The spindle joins a welding turntable to its bearing and its worm reducer, and hands the welding current to a brush.

Heights are from the tilt axis, up along the spindle. The reducer's hollow shaft has a 25 mm bore with an 8 mm keyway, from -46 to 46. One double-row bearing, 45 mm bore, lies from 51.5 to 81.7, and its fixed housing reaches 84.2. A brush ground to a 48 mm radius rubs from 85.5 to 97.5. The table's hub starts at 98. It has a 30 mm bore up to the work face at 145, and four M10 threads on a 70 mm circle, open to below.

Loads: 3.6 kN downward with the table level, up to 50 mm off the axis; 1.23 kN sideways at height 195 with it vertical; 140 N m of torque. It turns at up to 5 rpm. The bearing must carry the weight, and no thrust may reach the reducer. 400 a year.

Nearly everything is round and on one axis, so I turn it in one piece from C45, then drill the screw holes, mill the keyway and grind the bearing seat.

The flange is 96 mm across and 13 mm thick, from 85 to 98. It carries the table, and its rim is the brush track. Only 0.8 mm separates it from the bearing housing, so the four screw heads are sunk 6.5 mm into its underside. A 29.98 mm spigot centres the table and ends 2 mm below the work face, clear of the work.

The bearing seat is 45.01 mm, a light press. A 52 mm shoulder rests on the inner ring, and a circlip groove below keeps the spindle from lifting out.

The tail is 24.98 mm and slides in the hollow shaft, so it passes on torque but no thrust. At 140 N m the tail's shear is about 46 N/mm², before the keyway is allowed for. The keyway takes a 50 mm key.

The part in FreeCAD (millimetres):

```python
"""Spindle. Its keyed tail floats in the reducer's hollow shaft."""

import math
import FreeCAD as App
import Part
from FreeCAD import Vector

TABLE_FACE = 145  # above the tilt axis
CLEARANCE = {3: 3.4, 4: 4.5, 5: 5.5, 6: 6.6, 8: 9, 10: 11}  # ISO 273, medium
SEAT_PLAY = 0.02
LEAD_IN = 0.8
HOLLOW_BORE = 25
CRADLE_UNDER = 47
BEARING_BORE = 45
BEARING_W = 30.2
BEARING_AT = 51.5
BEARING_TOP = BEARING_AT + BEARING_W
SEAT_PRESS = 0.01
BEARING_SHOULDER = 52
CIRCLIP_GROOVE = 42.5
CIRCLIP_SLOT = 1.85
SPINDLE_END, SPINDLE_FLANGE_D, SPINDLE_FLANGE_T, SPINDLE_SUNK = -30, 96, 13, 2
WHEEL_KEY, WHEEL_KEY_SUNK = (8, 7, 50), 4  # DIN 6885 A
TABLE_T = 16
TABLE_HUB_H = 31
TABLE_BORE = 30
TABLE_SCREW = 10
TABLE_SCREW_R = 35
TABLE_SCREWS = 4
TABLE_COUNTERBORE_D = 18
TABLE_COUNTERBORE = 6.5
SPINDLE_TOP = TABLE_FACE - TABLE_T - TABLE_HUB_H  # the face that carries the table


def polar(radius, degrees):
    return radius * math.cos(math.radians(degrees)), radius * math.sin(math.radians(degrees))


def ring_of(radius, count, start=0):
    return [polar(radius, start + 360 * k / count) for k in range(count)]


TABLE_HOLES = ring_of(TABLE_SCREW_R, TABLE_SCREWS)


def section_of(outline):
    """The half section of a round piece, from (diameter, z) corners."""
    points = [Vector(d / 2, 0, z) for d, z in outline]
    return Part.Face(Part.makePolygon(points + points[:1]))


SPINDLE_UNDER, SPINDLE_SEAT, SPINDLE_TAIL = SPINDLE_TOP - SPINDLE_FLANGE_T, BEARING_BORE + SEAT_PRESS, HOLLOW_BORE - SEAT_PLAY
SPINDLE_SHANK = [(SPINDLE_TAIL - 2 * LEAD_IN, SPINDLE_END), (SPINDLE_TAIL, SPINDLE_END + LEAD_IN), (SPINDLE_TAIL, CRADLE_UNDER), (SPINDLE_SEAT - 1, CRADLE_UNDER), (SPINDLE_SEAT, CRADLE_UNDER + 0.5), (SPINDLE_SEAT, BEARING_TOP),
                 (BEARING_SHOULDER, BEARING_TOP), (BEARING_SHOULDER, SPINDLE_UNDER), (SPINDLE_FLANGE_D - 1, SPINDLE_UNDER), (SPINDLE_FLANGE_D, SPINDLE_UNDER + 0.5)]
SPINDLE_HEAD = [(SPINDLE_FLANGE_D, SPINDLE_TOP), (TABLE_BORE - SEAT_PLAY, SPINDLE_TOP), (TABLE_BORE - SEAT_PLAY, TABLE_FACE - SPINDLE_SUNK - LEAD_IN), (TABLE_BORE - SEAT_PLAY - 2 * LEAD_IN, TABLE_FACE - SPINDLE_SUNK)]

section = section_of([(0, SPINDLE_END), *SPINDLE_SHANK, *SPINDLE_HEAD, (0, TABLE_FACE - SPINDLE_SUNK)])
spindle = section.revolve(Vector(0, 0, 0), Vector(0, 0, 1), 360)

# groove of the circlip
groove_base = Vector(0, 0, BEARING_AT - CIRCLIP_SLOT)
groove = Part.makeCylinder(BEARING_BORE, CIRCLIP_SLOT, groove_base)
groove = groove.cut(Part.makeCylinder(CIRCLIP_GROOVE / 2, CIRCLIP_SLOT, groove_base))
spindle = spindle.cut(groove)

# keyway
key_x = HOLLOW_BORE / 2 - WHEEL_KEY_SUNK
key_r = WHEEL_KEY[0] / 2
key_end = WHEEL_KEY[2] / 2
key_z = key_end - key_r
keyway = Part.Wire([
    Part.LineSegment(Vector(key_x, -key_r, -key_z), Vector(key_x, -key_r, key_z)).toShape(),
    Part.Arc(Vector(key_x, -key_r, key_z), Vector(key_x, 0, key_end), Vector(key_x, key_r, key_z)).toShape(),
    Part.LineSegment(Vector(key_x, key_r, key_z), Vector(key_x, key_r, -key_z)).toShape(),
    Part.Arc(Vector(key_x, key_r, -key_z), Vector(key_x, 0, -key_end), Vector(key_x, -key_r, -key_z)).toShape(),
])
spindle = spindle.cut(Part.Face(keyway).extrude(Vector(WHEEL_KEY[1], 0, 0)))

# table screws, counterbored from under the flange
for x, y in TABLE_HOLES:
    hole = Part.makeCylinder(CLEARANCE[TABLE_SCREW] / 2, SPINDLE_FLANGE_T, Vector(x, y, SPINDLE_UNDER))
    counterbore = Part.makeCylinder(TABLE_COUNTERBORE_D / 2, SPINDLE_FLANGE_T + TABLE_COUNTERBORE,
                                    Vector(x, y, SPINDLE_UNDER - SPINDLE_FLANGE_T))
    spindle = spindle.cut(hole.fuse(counterbore))

result = spindle.removeSplitter()
Part.show(result)
```
